- Presses a soft tube shut against a round race and rolls along it; three per pump, 6,000 a year.
- Tube: silicone, 4.8 mm bore, 2.4 mm wall. About 0.8 of two walls should remain at the roller.
- Race: 27.5 mm radius, 16 mm wide.
- The roller's axis circles at a 15.7 mm radius, round a 14.5 mm shaft.
- It turns on two sealed ball bearings, 5 × 11 × 5, on a fixed 5 mm pin between two plates 16.2 mm apart. A 0.3 mm shim lies between each inner ring and its plate.
- Load: 100 N radial and 28 N along the path, at up to 1,800 rpm.
- It may get wet when a tube bursts, and must not wear the tube.

The squeeze fixes the diameter: 0.8 × 4.8 is about 3.8 mm, so the radius is 27.5 − 3.8 − 15.7 = 8 mm. At 16 mm across, the roller still clears the shaft by 0.45 mm.

It is 15.4 mm long. With the bearings flush at its ends and a shim on each side, 0.2 mm of end play remains in the 16.2 mm gap. Chamfers of 0.4 mm keep sharp edges off the tube; the 14.6 mm between them is well over the closed bore's width of π × 4.8 / 2 = 7.5 mm.

The outer rings turn with the roller under a load that stays in one direction, so they would creep in a loose seat. They are pressed into 10.99 mm bores, 5 mm deep, against a shoulder with a 9.8 mm hole. The wall over them is 2.5 mm.

Stainless 303 turns well from bar and stands water. The second seat is bored in a collet on the finished outside, to keep both in line.

The model, in build123d:

```python
"""Roller."""

from build123d import *

ROLLER_D = 16
ROLLER_L = 15.4
ROLLER_BEARING = (5, 11, 5)
ROLLER_BORE = ROLLER_BEARING[1] - 0.01
ROLLER_SHOULDER = 9.8  # the outer rings turn under their load: they are pressed into M6 seats, against this shoulder
CHAMFER = 0.4
UP = (Align.CENTER, Align.CENTER, Align.MIN)


def sleeve(d, bore, length, edge=0):
    with BuildPart() as ring:
        Cylinder(d / 2, length, align=UP)
        if edge:
            chamfer(ring.edges().filter_by(GeomType.CIRCLE), edge)
        if bore:
            Hole(bore / 2)
    return ring.part


with BuildPart() as roller:
    add(sleeve(ROLLER_D, ROLLER_SHOULDER, ROLLER_L, CHAMFER))
    with Locations(Rotation(180, 0, 0), (0, 0, ROLLER_L)):
        Hole(ROLLER_BORE / 2, ROLLER_BEARING[2])

result = roller.part
```
